A grab's jaws are swung by a cylinder and kept in step by a link. This lever passes their force into a jaw. Positions are from the pivot axis, jaw open: outward, then up.

- Pivot pin: 50 mm, at 0, 0. Cylinder or link pin: 40 mm, at -60, 54. They load the lever with up to 76 kN and 70 kN.
- Jaw: a 90 mm tube at 107, 56, and a 15 mm web whose middle plane falls outward from the tube's axis at 33.5 degrees.
- Closing stop: after 116.5 degrees of closing, the lever meets the 12 mm thick end of a frame plate, centred at -88, -136 and tilted 7 degrees from plumb. Force about 45 kN.
- A third copy serves a jaw that turns only 114 degrees and is stopped by other parts.
- Room along the pins: 19.5 mm, with running gaps.
- Mud, grease; 450 a year.

With 19.5 mm of room, 15 mm plate leaves gaps for weld distortion. At 70 kN the 40 mm seat has 14 mm of full bearing between its lead-ins: 70,000 / (40 x 14) = 125 MPa, reversing all day. Plate of 450 HB keeps that hole round without a bush.

The profile is plasma cut. Both pin holes are bored in line with the jaw's other plates after welding, as heat would move them. Each has 20 mm of metal round it.

The tube is the main joint. The lever has a horn over its top, wraps its inner side and runs on 50 mm under the web, for about 240 mm of seam on each face.

The heel is a flat edge 32 mm long, set to land square on the 12 mm plate end with 10 mm to spare each way. Contact is 45,000 / (12 x 15) = 250 MPa. In the jaw that turns 114 degrees the heel simply stays clear, so one shape serves all three places.

The part in OpenSCAD (millimetres):

```openscad
// Lever.

$fn = 360;

PIVOT_X = 315;
PIVOT_Z = 540;
CRANK = [-60, 54];                      // cylinder pin, on both jaws
TUBE_AT = [107, 56];
SHUT = 116.5;                           // the wide jaw's turn to its stop; the tips meet at 66 and the shut jaws leave a circle of 88
FIT_UP = 0.2;                           // gap between cut plates that are welded
SEAT_LEAD = 0.5;
PLATE = 12;
WEB_T = 15;
ARCH_R = 1850;                          // the frame's hollow underside
ARCH_Z = 404;
BELLY_X = 226;                          // the belly plate's ends are the jaws' closing stops
BELLY_RISE = 8;
TUBE_D = 90;
WEB_SLOPE = 33.5;                       // the webs lie along the back of the tines
LEVER_T = 15;
LEVER_TOP = [[114, 90, 0], [116, 104, 2], [46, -118, 234], [CRANK.x, CRANK.y, 40]];
LEVER_NOSE = [0, 0, 45];
LEVER_TAIL = 95;                        // a lever wraps under the tube and runs on along the web; its heel is wider than the stop
HEEL_PAST = 10;
MAIN_D = 50;
LINK_D = 40;
eps = 0.01;


// The direction of the tangent from circle a to circle b.
function way(a, b) =
    atan2(b.y - a.y, b.x - a.x) - asin((b.z - a.z) / norm([b.x - a.x, b.y - a.y]));

function on(row, way) = [row.x + row.z * sin(way), row.y - row.z * cos(way)];

function arc(row, before, after) =
    let (turn = ((after - before) % 360 + 360) % 360,
         steps = max(1, ceil(turn * $fn / 360)))
    [for (i = [0 : steps]) on(row, before + turn * i / steps)];

// The points around a row of circles (x, y, radius), joined by their tangents.
function outline(rows) =
    let (n = len(rows),
         ways = [for (k = [0 : n - 1]) way(rows[k], rows[(k + 1) % n])])
    [for (k = [0 : n - 1])
        each rows[k].z > 0
            ? arc(rows[k], ways[(k + n - 1) % n], ways[k])
            : [[rows[k].x, rows[k].y]]];

// A cut plate about z = 0. holes and bores are (x, y, diameter); bores have a lead-in on both sides.
module plate(rows, thickness, holes = [], bores = []) {
    difference() {
        linear_extrude(thickness, center = true)
            difference() {
                polygon(outline(rows));
                for (h = holes)
                    translate([h.x, h.y]) circle(d = h.z);
            }
        for (b = bores)
            translate([b.x, b.y, -thickness / 2])
                bore_with_leads(b.z, thickness);
    }
}

module bore_with_leads(d, length) {
    r = d / 2;
    lead = SEAT_LEAD + eps;
    rotate_extrude()
        polygon([
            [0, -eps], [r + lead, -eps], [r, SEAT_LEAD],
            [r, length - SEAT_LEAD], [r + lead, length + eps], [0, length + eps]
        ]);
}

// A point of a jaw plate when the jaw has shut by an angle.
function spun(at, angle) =
    [at.x * cos(angle) + at.y * sin(angle), at.y * cos(angle) - at.x * sin(angle)];


BELLY_R = ARCH_R + BELLY_RISE;
BELLY_ANGLE = 2 * asin(BELLY_X / BELLY_R);
SADDLE = [TUBE_AT.x, TUBE_AT.y, TUBE_D + 2 * FIT_UP];
PIVOT_BORE = [0, 0, MAIN_D];
CRANK_BORE = [CRANK.x, CRANK.y, LINK_D];
rows = [each LEVER_TOP, LEVER_NOSE];
bores = [PIVOT_BORE, CRANK_BORE];

end = BELLY_ANGLE / 2;
heel = [for (r = [BELLY_R + PLATE + HEEL_PAST, BELLY_R - HEEL_PAST])
    spun([r * sin(end) - PIVOT_X, ARCH_Z - ARCH_R + r * cos(end) - PIVOT_Z], -SHUT)];
tail = [for (along = [LEVER_TAIL, TUBE_D / 4])
    TUBE_AT + spun([along, -WEB_T / 2], WEB_SLOPE)];

plate([each rows, for (p = concat(heel, tail)) [p.x, p.y, 0]], LEVER_T, [SADDLE], bores);
```
